This is the rear half of a charging station's tower, outdoors, 30,000 a year. Distances run back from the seam with the front half; heights are from the plinth.

At the seam the front half is 212 mm wide at the foot and 205 mm at the top, with a 2.5 mm wall. A rebate 3.3 mm deep leaves its outer 1.3 mm. Its screw bosses (4.2 mm screws) end at 2.5 mm, 86 mm each side, at heights 24 and 152; a hood's 2.2 mm tabs go between at the upper pair. The hood's edge slopes from height 168 at the back to 179 at the seam.

Plinth: sockets 7.7 mm wide and 10 mm deep at 18 mm, 76 mm each side, screwed from below; a drain at 4 mm, central.

Carry a circuit board (holes 44 mm each side, height 46, rear face at 20 mm), an M16 inlet and two M4 binding posts at height 99.

A mower may push the tower back with 100 N at height 91.

ASA stands the sun, and one moulding can hold everything on the list. It draws straight back from the seam; only the floor, drain and feet need a slide from below.

A tongue 1.1 mm thick and 3 mm long enters the front half's rebate, so rain meets a step. The rim stands 4 mm up inside the hood for the same reason. What still gets in leaves by a 4 mm drain in the floor.

The mower's push gives 9 N m at the plinth. Over each foot a gusset runs from the floor up the rear wall, so the load doesn't bend the floor alone.

The tower screws sit in deep wells open to the back, with 2.5 mm floors; the upper pair's floors lie 2.5 mm further back, for the hood's tabs. The rear wall leans, so inlet and posts get square seats. The posts' seats have flats that stop them turning.

The part in CadQuery (millimetres):

```python
"""Tower back. The seam with the front half is at x = -445, and back is toward -x; z = 0 is the lawn, and the plinth's top is at z = 26."""

import math
import cadquery as cq


def both(points):
    """Each point on the left and on the right."""
    return [(x, side * y, *rest) for x, y, *rest in points for side in (-1, 1)]


WALL = 2.5
CORNER, ROOT = WALL / 2, WALL / 4  # radii inside the mouldings' corners, and at the roots of their ribs
PILOT = {2.9: 2.32, 3.5: 2.8}  # cored holes for thread-forming screws, 0.8 d at the mouth
PLINTH_Z = 26
TOWER_X, TOWER_SEAM, TOWER_Y = (-477, -432), -445, 106
HOOD_X, HOOD_SEAM_Z = (-478, -340), (194, 239)
BACK_FEET, TOWER_SCREWS, HOOD_TAB_X = both([(-463, 76)]), [(86, 50), (86, 178)], -450
SEAM_LAP, HOOD_LAP, TOWER_DRAIN = 3, 4, (-449, 0)
STATION_BOARD_AT = (-465, 72)
STATION_BOARD_HOLES = both([(0, 44)])
INLET, LOOP_TERMINALS, BACK_SEAT = (60, 125), [(-69.5, 125), (-50.5, 125)], (-476, -472.5)  # y, z in the tower's back, and the x of their seats


def tan(degrees):
    return math.tan(math.radians(degrees))


def rod(d, z0, z1, at=(0, 0), draft=0, plane="YZ"):
    """A round of diameter d at z0 that narrows toward z1 by the draft."""
    base, h = cq.Plane.named(plane), abs(z1 - z0)
    start, way = base.toWorldCoords((*at, z0)), base.zDir * math.copysign(1, z1 - z0)
    if draft:
        return cq.Workplane(obj=cq.Solid.makeCone(d / 2, d / 2 - h * tan(draft), h, start, way))
    return cq.Workplane(obj=cq.Solid.makeCylinder(d / 2, h, start, way))


def boss(screw, z0, z1, at=(0, 0), plane="YZ"):
    """A screw boss from its seat at z0 to its root at z1."""
    return rod(2 * screw, z0, z1, at, -0.6, plane)


def pilot(screw, z0, z1, at=(0, 0), plane="YZ"):
    return rod(PILOT[screw], z0, z1, at, 0.55, plane)


def double_d(d, flats, z0, z1, at):
    sides = cq.Workplane("YZ", origin=(z0, *at)).rect(2 * d, flats).extrude(z1 - z0)
    return rod(d, z0, z1, at).intersect(sides)


def hood_seam(x):
    return HOOD_SEAM_Z[0] + (HOOD_SEAM_Z[1] - HOOD_SEAM_Z[0]) * (x - HOOD_X[0]) / (HOOD_X[1] - HOOD_X[0])


def above_seam(lift):
    side = [(-540, hood_seam(-540) + lift), (-300, hood_seam(-300) + lift), (-300, 320), (-540, 320)]
    return cq.Workplane("XZ").polyline(side).close().extrude(150, both=True)


def tower_form(depth):
    """The solid body of the tower's back half, at a depth under its skin."""
    back, tip, d = TOWER_X[0], HOOD_X[1] - 1, depth
    floor = PLINTH_Z + d
    half = [
        (back - 1 + d * 0.4, TOWER_Y - 10 - d * 0.4),
        (back + 8 + d * 0.4, TOWER_Y - 1.5 - d),
        (TOWER_SEAM, TOWER_Y - d),
        (tip + 3.2 - d, TOWER_Y - 8.5 - d),
    ]
    plan = (
        cq.Workplane("XY", origin=(0, 0, 20))
        .polyline([(x, -y) for x, y in half] + half[::-1])
        .close()
        .extrude(250, taper=1)
    )
    return (
        cq.Workplane("XZ")
        .polyline([(back + d, floor + 0.2 * d), (TOWER_SEAM, floor), (TOWER_SEAM, 260), (back + 3 + d, 260)])
        .close()
        .extrude(120, both=True)
        .intersect(plan)
        .cut(above_seam(HOOD_LAP + d))  # its rim stands inside the hood
    )


def tower_lap(depth, top):
    """The right side of the tower's section at its seam, at a depth under the skin."""
    low = PLINTH_Z + depth
    return [(TOWER_Y - depth - (z - 20) * tan(1), z) for z in (low, top)]


def gusset(y, toe, wall):
    """A gusset that runs from its toe on the floor up the wall."""
    less = (toe - wall) * tan(0.6)
    side = (
        cq.Workplane("XZ", origin=(0, y + 2, 0))
        .polyline([(toe, PLINTH_Z + 2), (wall, PLINTH_Z + 2), (wall, PLINTH_Z + 36)])
        .close()
        .extrude(4)
    )
    width = (
        cq.Workplane("YZ", origin=(wall, y, 45))
        .rect(2, 50)
        .workplane(offset=toe - wall)
        .rect(2 - 2 * less, 50 - 2 * less)
        .loft(ruled=True)
    )
    return side.intersect(width)


def inner_corner(edge):
    """Whether an edge of the hollow lies away from the seam and the open top."""
    at = edge.Center()
    return abs(at.x - TOWER_SEAM) > 1 and at.z < hood_seam(at.x) + HOOD_LAP


def root_edges(y, z, r):
    """The edges round the root of a boss on the inside of the back wall."""
    return cq.selectors.BoxSelector(
        (TOWER_X[0] + 2, y - r, z - r), (TOWER_X[0] + 6, y + r, z + r), boundingbox=True
    )


hollow = tower_form(WALL).edges().filter(inner_corner).fillet(CORNER)
back = tower_form(0).cut(hollow)

for x, y in BACK_FEET:
    back = back.union(boss(3.5, 16, PLINTH_Z + 1, (x, y), "XY"))
    back = back.union(gusset(y, TOWER_SEAM - 1, TOWER_X[0] + 2))
    on_floor = cq.selectors.BoxSelector((x - 8, y - 1.5, 28), (x + 8, y + 1.5, 30))
    on_wall = cq.selectors.BoxSelector((-475, y - 1.5, 40), (-473.5, y + 1.5, 50))
    back = back.edges(on_floor + on_wall).fillet(ROOT)
    back = back.cut(pilot(3.5, 15, PLINTH_Z + 1.2, (x, y), "XY"))

# tongue
top = hood_seam(TOWER_SEAM) + HOOD_LAP
right = tower_lap(WALL / 2 + 0.15, top) + tower_lap(WALL, top)[::-1]
back = back.union(
    cq.Workplane("YZ", origin=(TOWER_SEAM, 0, 0))
    .polyline(right + [(-y, z) for y, z in right[::-1]])
    .close()
    .extrude(SEAM_LAP)
)
back = back.cut(rod(4, PLINTH_Z - 1, PLINTH_Z + 4, TOWER_DRAIN, 1, "XY"))

for y, height in both([(z, y) for y, z in TOWER_SCREWS]) and [(s * y, z) for y, z in TOWER_SCREWS for s in (-1, 1)]:  # screw wells
    seat = HOOD_TAB_X + (2.5 if height < 100 else 0)
    at = (y, height)
    back = back.union(rod(13.4, seat, TOWER_X[0] + 2.4, at, -1))
    back = back.edges(root_edges(y, height, 8)).fillet(ROOT)
    back = back.cut(rod(8.8, seat - 2.5, -480, at, -1)).cut(rod(4.6, seat + 1, seat - 3, at))

x, z = STATION_BOARD_AT
for dz, y in STATION_BOARD_HOLES:
    at = (y, z + dz)
    back = back.union(boss(2.9, x, TOWER_X[0] + 2, at))
    back = back.edges(root_edges(*at, 4)).fillet(ROOT)
    back = back.cut(pilot(2.9, x + 1, x - 8.5, at))

# square seats in the leaning wall
back = back.union(rod(24, *BACK_SEAT, INLET))
for at in LOOP_TERMINALS:
    back = back.union(rod(15, *BACK_SEAT, at))
back = back.cut(rod(16.2, -480, -470, INLET))
for at in LOOP_TERMINALS:
    back = back.cut(double_d(8.1, 6.6, -480, BACK_SEAT[0] + 1.7, at)).cut(rod(4.3, -480, -470, at))

result = back
```
